The insulating body of a 1,000 V outdoor cable connector holds a brass contact and enters a mating sleeve. From the contact's cable end, the brass is 5.0 mm to 11, has a 4.7 groove to 12, widens to a 5.5 knurl from 13 to 16, and is 6.0 to its end at 39.5; the first 8 mm must stay free for crimping. The sleeve's face comes to 23.3 while the lock is turned, and rests at 23.9; its bore is 9.7 for 7 mm, then 8.3, and 26.5 deep in all. The pin inside it has two lugs, 6.0 over their ends, which must pass through the body's front end to lock in the brass. A bonded rubber seal goes in the wide part. A fingertip must stay 7 mm from the brass. A rubber hood, its mouth at 19, grips the rear end: its bore is 8.1 to 15.7, 9.9 from 15.4 to 14, and 8.2 from 12.8 to 8.5. For packing, the front end is pushed into that same hood. It sees -40 to +85 °C, and we need 300,000 a year.

Live metal, thin walls and this volume call for injection-moulded, flame-retardant polyamide.

The nose reaches 9.5 mm past the brass, which leaves about 8 mm of air to a fingertip. It is 8.0 mm across with four guide rings of 8.2, so only the rings run in the 8.3 mm bore. A 9.2 mm step carries the seal's groove, whose 7.8 mm floor leaves 0.8 mm of wall.

At the rear, a 9 mm spigot, a 10.4 mm barb with a steep back and an 8.6 mm neck stretch the hood by 0.5 to 0.8 mm. A second 8.6 mm neck in front of the 13 mm collar receives the hood's mouth for packing.

The bore is 0.08 mm tighter than barrel and knurl, and a 4.7 mm bead snaps into the groove. The bead is the bore's narrowest point, so two core pins meet there without an undercut. Three low ribs on each of two sides of the collar give grip.

CAD program (FreeCAD, mm):

```python
"""Plug housing."""

import math

import FreeCAD as App
import Part
from FreeCAD import Vector

COLLAR_D, COLLAR_BACK, COLLAR_FRONT, COLLAR_EDGE, COLLAR_BACK_D = 13, 19, 23, 0.3, 12.9
COLLAR_MID = (COLLAR_BACK + COLLAR_FRONT) / 2
COLLAR_RIBS, COLLAR_RIB_PITCH, COLLAR_RIB_ARC, COLLAR_RIB_W, COLLAR_RIB_H = 3, 1.4, 70, 0.6, 0.15
SPIGOT_D, SPIGOT_Z, SPIGOT_CONE, SPIGOT_EDGE, SPIGOT_DRAFT = 9, 8.2, 0.3, 0.3, 0.1
BARB_D, BARB_FOOT, BARB_CREST, BARB_LAND = 10.4, 12.8, 14, 1.4
NECK_D, NECK_Z = 8.6, 15.7  # the barb's steep back holds the hood
NOSE_D, NOSE_L, NOSE_LEAD = 8.2, 26, 0.25
NOSE_TIP = COLLAR_FRONT + NOSE_L
NOSE_RINGS, NOSE_RING_Z, NOSE_RING_PITCH, NOSE_RING_W, NOSE_RING_H = 4, 37.5, 4, 1.2, 0.1  # guide rings
ENTRY_D, ENTRY_ROOT_D, FUNNEL = 6.4, 6.1, 0.1  # drafted bore for the carrier and the pin's lugs
PRESS = 0.08  # the bore is so much smaller than barrel and knurl
SEAL_Z, GROOVE_D, GROOVE_W = 27.6, 7.8, 1.5  # it is moulded into this groove, so that the hood can't strip it off
STEP_D, STEP_L, STEP_RAMP, STEP_R = 9.2, 2.5, 0.5, 0.2
BARREL_D = 5
BARREL_L = 11
SHANK_Z = 16
ANCHOR_D, ANCHOR_W, ANCHOR_PLAY = 4.7, 1, 0.1  # a bead of the housing snaps into this groove and takes the pull
KNURL_D, KNURL_Z = 5.5, 13  # takes the twist, and is drawn plain

ORIGIN, AXIS = Vector(0, 0, 0), Vector(0, 0, 1)


def row(middle, pitch, count):
    return [middle + pitch * (i - (count - 1) / 2) for i in range(count)]


def beads(d, places, width, height):
    """Sections of round ribs on the diameter d, sunk as deep as they stand high; a negative height points into a bore."""
    sections = []
    for z in places:
        low, high = Vector(d / 2 - height, 0, z - width / 2), Vector(d / 2 - height, 0, z + width / 2)
        arc = Part.Arc(low, Vector(d / 2 + height, 0, z), high).toShape()
        sections.append(Part.Face(Part.Wire([arc, Part.makeLine(high, low)])))
    return sections


def rounded_section(*runs):
    """Face in the XZ plane; each run is a fillet radius and the corners (radius, z) that get it."""
    corners = [(Vector(x, 0, z), radius) for radius, points in runs for x, z in points]
    edges, starts, ends = [], [], []
    for i, (corner, radius) in enumerate(corners):
        if not radius:
            starts.append(corner)
            ends.append(corner)
            continue
        before = (corners[i - 1][0] - corner).normalize()
        after = (corners[(i + 1) % len(corners)][0] - corner).normalize()
        half = before.getAngle(after) / 2
        setback = radius / math.tan(half)
        middle = corner + (before + after).normalize() * (radius / math.sin(half) - radius)
        starts.append(corner + before * setback)
        ends.append(corner + after * setback)
        edges.append((i, Part.Arc(starts[i], middle, ends[i]).toShape()))
    arcs = dict(edges)
    outline = []
    for i in range(len(corners)):
        if i in arcs:
            outline.append(arcs[i])
        outline.append(Part.makeLine(ends[i], starts[(i + 1) % len(corners)]))
    return Part.Face(Part.Wire(outline))


def spigot_outline(spigot=SPIGOT_D, barb=BARB_D, neck=NECK_D):
    """The barbed spigot, or the hood's bore for it, as (radius, z) from its end to the collar."""
    steps = [(spigot - SPIGOT_DRAFT, SPIGOT_Z + SPIGOT_CONE), (spigot, BARB_FOOT), (barb, BARB_CREST),
             (barb, BARB_CREST + BARB_LAND), (neck, NECK_Z), (neck, COLLAR_BACK)]
    return [(d / 2, z) for d, z in steps]


def stem_outline(less=0, play=0):
    """The carrier's groove and knurl, or the housing's bore for them, as (radius, z) from the barrel to the shank."""
    steps = [(BARREL_D - less, BARREL_L + play), (ANCHOR_D, BARREL_L + play), (ANCHOR_D, BARREL_L + ANCHOR_W),
             (KNURL_D - less, KNURL_Z), (KNURL_D - less, SHANK_Z)]
    return [(d / 2, z) for d, z in steps]


collar, neck, step, nose, entry = COLLAR_D / 2, NECK_D / 2, STEP_D / 2, NOSE_D / 2 - NOSE_RING_H, ENTRY_D / 2
back, front = row(SEAL_Z, STEP_L, 2)
groove_back, groove_front = row(SEAL_Z, GROOVE_W, 2)
rim = [(COLLAR_BACK_D / 2, COLLAR_BACK), (collar, COLLAR_FRONT), (neck, COLLAR_FRONT)]
section = rounded_section(
    (0, [((BARREL_D - PRESS) / 2, SPIGOT_Z)]),
    (SPIGOT_EDGE, spigot_outline()),
    (COLLAR_EDGE, rim),
    (STEP_R, [(neck, back - STEP_RAMP), (step, back)]),
    (0, [(step, groove_back)]),  # groove for the seal
    (STEP_R, [(GROOVE_D / 2, groove_back), (GROOVE_D / 2, groove_front)]),
    (0, [(step, groove_front)]),
    (STEP_R, [(step, front), (nose, front + STEP_RAMP)]),
    (0, [(nose, NOSE_TIP - NOSE_LEAD), (nose - NOSE_LEAD, NOSE_TIP),
         (entry + FUNNEL, NOSE_TIP), (entry, NOSE_TIP - FUNNEL)]),
    (STEP_R, [(ENTRY_ROOT_D / 2, SHANK_Z)]),
    (0, stem_outline(PRESS, ANCHOR_PLAY)[::-1]),
)
housing = section.revolve(ORIGIN, AXIS, 360)

ribs = [bead.revolve(ORIGIN, AXIS, 360)
        for bead in beads(2 * nose, row(NOSE_RING_Z, NOSE_RING_PITCH, NOSE_RINGS), NOSE_RING_W, NOSE_RING_H)]
for side in (0, 180):  # grip ribs
    for bead in beads(COLLAR_D, row(COLLAR_MID, COLLAR_RIB_PITCH, COLLAR_RIBS), COLLAR_RIB_W, COLLAR_RIB_H):
        start = bead.rotated(ORIGIN, AXIS, side - COLLAR_RIB_ARC / 2)
        ribs.append(start.revolve(ORIGIN, AXIS, COLLAR_RIB_ARC))

result = housing.multiFuse(ribs).removeSplitter()
Part.show(result)
```
